Six AA cells lie side by side in a toy's controller and are joined in series. At each joint one piece has to connect a plus end to the next cell's minus end.

Datum: the underside of the deck above the cells, and the end wall's face. The cells are 14.7 mm apart, with their axes 9.15 mm below the deck and their ends 4.2 mm from the wall. They are pushed in from below, and a lid closes the space 16.3 mm down. Beside each cell, on the side away from its partner, a rib starts 3.1 mm from the cell's axis. It stops a cell that slides about 0.5 mm towards the wall.

The deck is 1.2 mm thick. Above each cell axis it has a slot against the wall, 3.04 mm wide and 0.22 mm clear, for holding the piece.

Press each cell with about 3 N. Expect up to 1.5 A, many cell changes and drops in the post. The robot needs five, so 500,000 a year.

A strip of 301 stainless spring steel, 0.2 mm thick, is conductor, spring and fastener in one. It is blanked and then bent, which suits half a million a year.

Each cell gets a tongue 5 mm wide, 0.6 mm clear of the rib. It runs down the wall, turns back near the lid and rises towards the cell. This hairpin slopes the right way for a cell pushed in from below, which rides up it instead of catching an edge. Its crest touches the cell 9.4 mm below the deck, close to the cell's axis and well within the plus pip.

At 3 N the returning arm, about 6 mm long, bends with 3 × 6.2 / 0.033 = 560 MPa, well within hard 301.

The free crest has to stand further out than the cell's end. With 81° in the hairpin's second bend it would stand 4.2 mm from the wall, just where the cell ends: the tongue wouldn't press at all, and a shorter cell would lie loose. At 3 N the tongue gives 3 × 207 / 643 = 0.97 mm (207 mm³ is the lever squared, summed along the strip, and 643 N mm² its bending stiffness). The second bend is therefore 70°, which puts the free crest 5.17 mm from the wall, and the cell pushes it back by that 0.97 mm. In a drop the rib stops the cell about 0.5 mm further on, at some 850 MPa, still below the 965 MPa or so at which full-hard 301 yields.

A crossbar 1.2 mm wide joins the two tongues under the deck. Above each tongue a tail pushes into the slot. Its barbs stand out 0.25 mm on each edge, bite into the plastic and hold without a screw.

The part in build123d (millimetres):

```python
"""Bridge contact: x runs down from the deck's underside, z from the wall towards the cells, and y = 0 lies midway between the two cells."""

from math import cos, radians, sin
from build123d import *

LEAD_IN = 0.2
BARB = 0.25


def polar(length, angle, start=(0, 0)):
    return start[0] + length * cos(radians(angle)), start[1] + length * sin(radians(angle))


CELL_PITCH = 14.7
STRIP_R = 0.8
CONTACT_T = 0.2
TONGUE_W = 5
TAIL_W = 3
TAIL_L = 3.4
CROSSBAR = 1.2
TONGUE = [(14.6, 80, STRIP_R), (0.4, 70, STRIP_R), (5.55, 45, STRIP_R), (2, 0, 0)]  # straight, bend, inner radius: a hairpin that ramps the cell in, drawn free; the cell pushes its crest back 0.97
TAIL = [(0, TAIL_W / 2), (-0.4, TAIL_W / 2), (-0.4, TAIL_W / 2 + BARB), (-1.1, TAIL_W / 2), (-TAIL_L, TAIL_W / 2 - LEAD_IN)]  # one barbed edge


def bent_strip(runs, width, thickness):
    """A strip that starts along +x on z = 0 and follows runs of (straight, bend, inner radius)."""
    point, heading = (0, 0), 0
    upper = lambda p, h: polar(thickness, h + 90, p)
    with BuildPart() as strip:
        with BuildSketch(Plane.XZ):
            with BuildLine():
                Line(point, upper(point, heading))
                for straight, bend, radius in runs:
                    end = polar(straight, heading, point)
                    Line(point, end)
                    Line(upper(point, heading), upper(end, heading))
                    point = end
                    if bend:
                        reach = radius + thickness if bend > 0 else -radius
                        centre = polar(reach, heading + 90, point)
                        arc = [(polar(reach, h - 90, centre), h) for h in (heading, heading + bend / 2, heading + bend)]
                        ThreePointArc(*[p for p, h in arc])
                        ThreePointArc(*[upper(p, h) for p, h in arc])
                        point, heading = arc[-1]
                Line(point, upper(point, heading))
            make_face()
        extrude(amount=width / 2, both=True)
    return strip.part


BRIDGE_TONGUES = (-CELL_PITCH / 2, CELL_PITCH / 2)
tongues = BRIDGE_TONGUES

tongue = bent_strip(TONGUE, TONGUE_W, CONTACT_T)
with BuildPart() as piece:
    with BuildSketch():
        Rectangle(CROSSBAR, max(tongues) - min(tongues) + TONGUE_W, align=(Align.MIN, Align.CENTER))
        with Locations(*[(0, y) for y in tongues]):
            Polygon(*TAIL, *[(x, -y) for x, y in TAIL[::-1]], align=None)
    extrude(amount=CONTACT_T)
    with Locations(*[(0, y) for y in tongues]):
        add(tongue)

result = piece.part
```
